The output angle of a robot joint is read from a magnetic ring at the back of the motor. Design the piece that carries this ring on the end of a 22 mm tube, and centres both in the spinning rotor shaft.

Heights count from the front face of a 30 × 42 × 7 mm ball bearing, which sits on this piece and runs in the shaft at up to 4,800 rpm. The tube comes from the front and ends at 13.5 mm; its bore is 19 mm, and wires leave through it. The magnetic ring has a 26 mm bore, is 5 mm high and must start at 15.5 mm. Its reader tolerates a gap of 0.3 to 1.3 mm, set at 0.8 mm, so height and run-out matter. A circuit board's underside lies at 30.5 mm.

Loads are only bearing drag and the wires' rubbing. We need 1,500 a year.

Run-out between bearing and magnetic ring goes straight into the angle reading. Both seats are therefore on one piece, turned from 6061 bar in one set-up.

A 1.5 mm collar, 31.4 mm across, stops the bearing on its 30 mm seat. Behind the seat the body drops to 29.8 mm, so the bearing is pressed over its own width only. A shoulder 15.5 mm from the bearing's face sets the ring's height, and the 26 mm neck centres it.

Inside, a 22.05 mm bore takes the tube over 15 mm, with a little play for adhesive. It ends in a shoulder, and from there the bore is 19 mm like the tube's. The neck runs on past the ring to 27 mm, 3.5 mm short of the board, and keeps the wires off the ring and its reader. A 1 mm chamfer at its mouth protects their insulation.

The part in FreeCAD (millimetres):

```python
"""Large encoder hub."""

import math
import FreeCAD as App
import Part
from FreeCAD import Vector


class Large:
    """Joints 1 and 2."""
    gear_top = 21
    in_end = 33.5
    stack, winding, overhang = 26, 5.5, 2
    bearing_w = 7
    tube, tube_bore = 22, 19
    tube_journal, tube_bearing_w, ring_bore = 30, 7, 26
    standoff = 12


LEAD_IN = 0.5
BOND = 0.05
OUTPUT_Z = 2
SPRING_W = 1
BEARING_LIP = 1.5
BRAKE_H = 14
BRAKE_GAP = 0.5
CARRIER_T = 4
RING_TOP = 2
RING_H = 5
HUB_COLLAR = 1.5
HUB_SEAT = 15

s = Large

# sizes that follow, and the stations along a joint
s.gear_z = OUTPUT_Z + s.gear_top
s.input_z = s.gear_z + s.in_end
s.stack_z = s.input_z + 1.5 + s.overhang
s.bearing_z = s.stack_z + s.stack + s.winding + 1.5
s.brake_z = s.bearing_z + s.bearing_w + SPRING_W + BEARING_LIP
s.carrier_z = s.brake_z + BRAKE_H + BRAKE_GAP
s.encoder_z = s.carrier_z + CARRIER_T
s.board_z = s.encoder_z + s.standoff
s.hub_z = s.brake_z - HUB_COLLAR


def chamfered(corners):
    """An outline of (r, z) points; a corner (r, z, c) is broken by c."""
    points = []
    for k, (r, z, *c) in enumerate(corners):
        for other in (corners[k - 1], corners[(k + 1) % len(corners)]) if c else ():
            share = c[0] / math.dist((r, z), other[:2])
            points.append((r + (other[0] - r) * share, z + (other[1] - z) * share))
        points += [] if c else [(r, z)]
    return points


def half_section(corners):
    """The face that a round piece is revolved from."""
    points = [Vector(r, 0, z) for r, z in chamfered(corners)]
    return Part.Face(Part.makePolygon(points + points[:1]))


def encoder_hub_outline(s):
    """Outside from the mouth to the collar, and inside from the collar to the mouth; z = 0 lies on the collar's end."""
    top, shoulder, bearing = s.board_z - 3.5 - s.hub_z, s.encoder_z + RING_TOP - RING_H - s.hub_z, HUB_COLLAR + s.tube_bearing_w
    ring, body, journal, seat = (s.ring_bore - 0.02) / 2, s.tube_journal / 2 - 0.1, (s.tube_journal + 0.01) / 2, (s.tube + BOND) / 2
    outside = [(ring, top, LEAD_IN), (ring, shoulder), (body, shoulder), (body, bearing + 1), (journal, bearing), (journal, HUB_COLLAR), (journal + 0.7, HUB_COLLAR), (journal + 0.7, 0)]
    inside = [(seat, 0, LEAD_IN), (seat, HUB_SEAT), (s.tube_bore / 2, HUB_SEAT), (s.tube_bore / 2, top, 1)]
    return outside, inside


outside, inside = encoder_hub_outline(s)
hub = half_section(outside + inside).revolve(Vector(0, 0, 0), Vector(0, 0, 1), 360)

result = hub
Part.show(result)
```
